In a fibre cleaver, this hinged piece holds the fibre down in its groove; 20,000 a year, opened by fingertip at every cut. Its 1.5 mm pin is the datum: lugs leave 12.2 mm for a knuckle, and 15.4 mm between their gussets ahead of it; a steel plate to land on lies 13 to 17 mm ahead, its top 0.8 mm below the pin, and three 3 × 2 mm magnets, 4.4 mm apart and 14.6 mm ahead, pull on it with 6 N. A rubber presser is bonded in, 12 mm wide, from 6.3 to 11.7 mm ahead, its back 1.9 mm above the pin and its nose passing out at the right side; it pushes up with 3 N at 11 mm, and fixed stops behind the pin, 0.7 mm below it, must catch the flap when thrown open. Under the flap, 4.1 mm ahead of the pin, stand two screw heads, 4 mm across and 6.5 mm apart, whose tops lie 0.2 mm below the pin.

Magnets give 6 × 14.6 = 88 N mm against 3 × 11 = 33 from the presser, so the flap stays shut and a light plastic piece is enough. I mould it in ABS, with two side pins that meet in the knuckle.

The flap is 15 mm wide, which leaves 0.2 mm to each gusset. The 11.8 mm knuckle has the same play, and a 1.7 mm bore turns freely on the pin. Three pockets, 3.2 mm across, sink the magnets by 0.05 mm, so the plastic lands first and the magnets do not chip.

A hollow 12.4 mm wide takes the presser's back, and a channel through the flanks lets its nose out. The hollow runs back to the shoulders to clear the screw heads, which rise 0.6 mm into it. The shoulders beside the knuckle meet the stops at about 155° open.

A lip, 11.4 mm wide, stands 0.7 mm out at the front for the fingertip. Two small windows open into the hollow.

The model, in FreeCAD:

```python
"""Flap, shut, in the cleaver's coordinates: the pin runs along x at PIN_Y, PIN_Z; ahead of it is towards -y, and z is up."""

import math

import FreeCAD as App
import Part
from FreeCAD import Vector

DRAFT, GAP = 1, 0.2  # the taper of moulded walls and the play between moulded pieces


def span(middle, size):
    return middle - size / 2, middle + size / 2


def grown(ends, by):
    return ends[0] - by, ends[1] + by


DEPTH = 52
DISC_MAGNET = (3, 2)
GROOVE_D = 0.3
FIBRE_Y = 23
HOLDER_Y = span(FIBRE_Y, 15.2)
FLAP_MID = 15.8
FLAP_W = 15
KNUCKLE_W = 11.8
FLAP_X, KNUCKLE_X = span(FLAP_MID, FLAP_W), span(FLAP_MID, KNUCKLE_W)
PIN_Y = 32.4
PIN_Z = 34.8
PIN_D = 1.5
KNUCKLE_R = 1.8
KNUCKLE_BORE = PIN_D + GAP
FLAP_UNDER, FLAP_PART, FLAP_CEILING, FLAP_TOP, PANEL_TOP = 34, 35.9, 36.7, 38.1, 38.8
SHOULDER, FLAP_LIP_X, FLAP_LIP_Y = (PIN_Y - 2, 36.5), span(FLAP_MID, 11.4), (14.7, 16, 18)
FLAP_TOP_Y, PANEL_Y = (17.3, 28.5), (19.6, 29.2)
FLUTE_PITCH, FLUTE_W, FLUTE_DEPTH = 6.5, 1.3, 0.25
WINDOW_PITCH, WINDOW_W, WINDOW_Y = 9.2, 2.8, (25.5, 27.1)
NICK_Y, NICK_PITCH, NICK_COUNT, NICK_L, NICK_W = 30.4, 0.9, 3, 7.2, 0.5
FLAP_HOLLOW_W, FLAP_HOLLOW_Y = 12.4, (20.4, SHOULDER[0])
FLAP_MAGNETS = [(FLAP_MID + i * 4.4, 17.8) for i in (-1, 0, 1)]  # together they pull about 6 N
PRESSER_Y = (20.7, 26.1)
PRESSER_BACK = 35.5
PRESSER_ROOM = grown(PRESSER_Y, GAP)


def side(corners, x0, x1):
    """Extrudes an outline in y, z from x0 to x1."""
    points = [Vector(x0, y, z) for y, z in corners]
    return Part.Face(Part.makePolygon(points + points[:1])).extrude(Vector(x1 - x0, 0, 0))


def block(x, y, z):
    """A box that fills the spans x, y and z."""
    return Part.makeBox(x[1] - x[0], y[1] - y[0], z[1] - z[0], Vector(x[0], y[0], z[0]))


def rectangle(x, y, z):
    """A level rectangle at height z that fills the spans x and y."""
    (x0, x1), (y0, y1) = x, y
    corners = [(x0, y0), (x1, y0), (x1, y1), (x0, y1), (x0, y0)]
    return Part.makePolygon([Vector(cx, cy, z) for cx, cy in corners])


def rounded(x, y, r, z):
    """A level rectangle with rounded corners at height z that fills the spans x and y."""
    (x0, x1), (y0, y1) = grown(x, -r), grown(y, -r)
    centres = [(x1, y1), (x0, y1), (x0, y0), (x1, y0)]
    arcs = [
        Part.makeCircle(r, Vector(cx, cy, z), Vector(0, 0, 1), 90 * i, 90 * (i + 1))
        for i, (cx, cy) in enumerate(centres)
    ]
    edges = []
    for arc, following in zip(arcs, arcs[1:] + arcs[:1]):
        edges += [arc, Part.makeLine(arc.Vertexes[-1].Point, following.Vertexes[0].Point)]
    return Part.Wire(edges)


def pocket(x, y, r, z0, z1):
    """A rounded pocket that narrows by the draft from z0 to z1."""
    inset = abs(z1 - z0) * math.tan(math.radians(DRAFT))
    mouth = rounded(x, y, r, z0)
    floor = rounded(grown(x, -inset), grown(y, -inset), r - inset, z1)
    return Part.makeLoft([mouth, floor], True, True)


front, rear, (k0, k1), (p0, p1) = HOLDER_Y[0], PIN_Y + KNUCKLE_R, KNUCKLE_X, PANEL_Y
flap = side(
    [(front, FLAP_UNDER), (SHOULDER[0], FLAP_UNDER), SHOULDER, (FLAP_TOP_Y[1], FLAP_TOP), (FLAP_TOP_Y[0], FLAP_TOP), (front, FLAP_PART)],
    *FLAP_X,
)

# draft on the flanks, both ways from the parting
sections = []
for z in (FLAP_UNDER, FLAP_PART, FLAP_TOP):
    inset = abs(z - FLAP_PART) * math.tan(math.radians(2 * DRAFT))
    sections.append(rectangle(grown(FLAP_X, -inset), grown((front, DEPTH), -inset), z))
flap = flap.common(Part.makeLoft(sections, True, True))

# the raised panel slopes down to the knuckle
panel = side(
    [(p0, FLAP_UNDER), (SHOULDER[0], FLAP_UNDER), (PIN_Y, PIN_Z), (rear, PIN_Z), (rear, FLAP_PART), (p1, PANEL_TOP),
     (p0 + 0.2, PANEL_TOP), (p0, FLAP_TOP)],
    k0, k1,
)
pin_start, along_pin = Vector(k0, PIN_Y, PIN_Z), Vector(1, 0, 0)
knuckle = Part.makeCylinder(KNUCKLE_R, KNUCKLE_W, pin_start, along_pin)
knuckle = knuckle.rotated(pin_start, along_pin, -90)  # puts the seam on the panel's rear edge
flap = flap.fuse(panel).fuse(knuckle).removeSplitter()

# finger lip
(x0, x1), (y0, y1, y2) = FLAP_LIP_X, FLAP_LIP_Y
lip = side([(y0, FLAP_PART), (y2, FLAP_PART), (y2, FLAP_TOP), (y1, FLAP_TOP), (y0, FLAP_PART + 1.3)], x0, x1)
brow = Vector(FLAP_MID, y0, FLAP_PART + 1.3)
lip = lip.makeFillet(0.3, [min(lip.Edges, key=lambda e: e.CenterOfMass.distanceToPoint(brow))])

corners = [(x0 + 0.7, y0), (x1 - 0.7, y0), (x1, y1), (x1, y2), (x0, y2), (x0, y1), (x0 + 0.7, y0)]
lip_plan = Part.Face(Part.makePolygon([Vector(x, y, FLAP_PART) for x, y in corners]))
lip_plan = lip_plan.extrude(Vector(0, 0, FLAP_TOP - FLAP_PART))
front_uprights = [
    e for e in lip_plan.Edges
    if all(abs(v.Y - y0) < 1e-6 for v in e.Vertexes) and abs(e.Vertexes[0].Z - e.Vertexes[1].Z) > 1
]
lip_plan = lip_plan.makeFillet(0.6, front_uprights)
flap = flap.fuse(lip.common(lip_plan)).removeSplitter()

for i in (-0.5, 0.5):
    flute = block(span(FLAP_MID + i * FLUTE_PITCH, FLUTE_W), (p0, rear), (PANEL_TOP - FLUTE_DEPTH, PANEL_TOP))
    window = pocket(span(FLAP_MID + i * WINDOW_PITCH, WINDOW_W), WINDOW_Y, 0.3, PANEL_TOP, FLAP_CEILING)
    flap = flap.cut(flute).cut(window)

for i in range(NICK_COUNT):  # grip on the slope
    y = NICK_Y + i * NICK_PITCH
    z = PANEL_TOP - (PANEL_TOP - FLAP_PART) * (y - p1) / (rear - p1)
    nick = block(span(FLAP_MID, NICK_L), span(y, NICK_W), (z - GROOVE_D, PANEL_TOP))
    flap = flap.cut(nick)

hollow = pocket(span(FLAP_MID, FLAP_HOLLOW_W), FLAP_HOLLOW_Y, 0.3, FLAP_UNDER, FLAP_CEILING)
presser_room = block(FLAP_X, PRESSER_ROOM, (FLAP_UNDER, PRESSER_BACK + 0.1))
flap = flap.cut(hollow).cut(presser_room)

magnet_r, magnet_h = (DISC_MAGNET[0] + GAP) / 2, DISC_MAGNET[1] + 0.05
for x, y in FLAP_MAGNETS:
    magnet = Part.makeCone(
        magnet_r, magnet_r - magnet_h * math.tan(math.radians(DRAFT)), magnet_h, Vector(x, y, FLAP_UNDER)
    )
    flap = flap.cut(magnet)
bore = Part.makeCylinder(KNUCKLE_BORE / 2, KNUCKLE_W, pin_start, along_pin)

result = flap.cut(bore).removeSplitter()
Part.show(result)
```
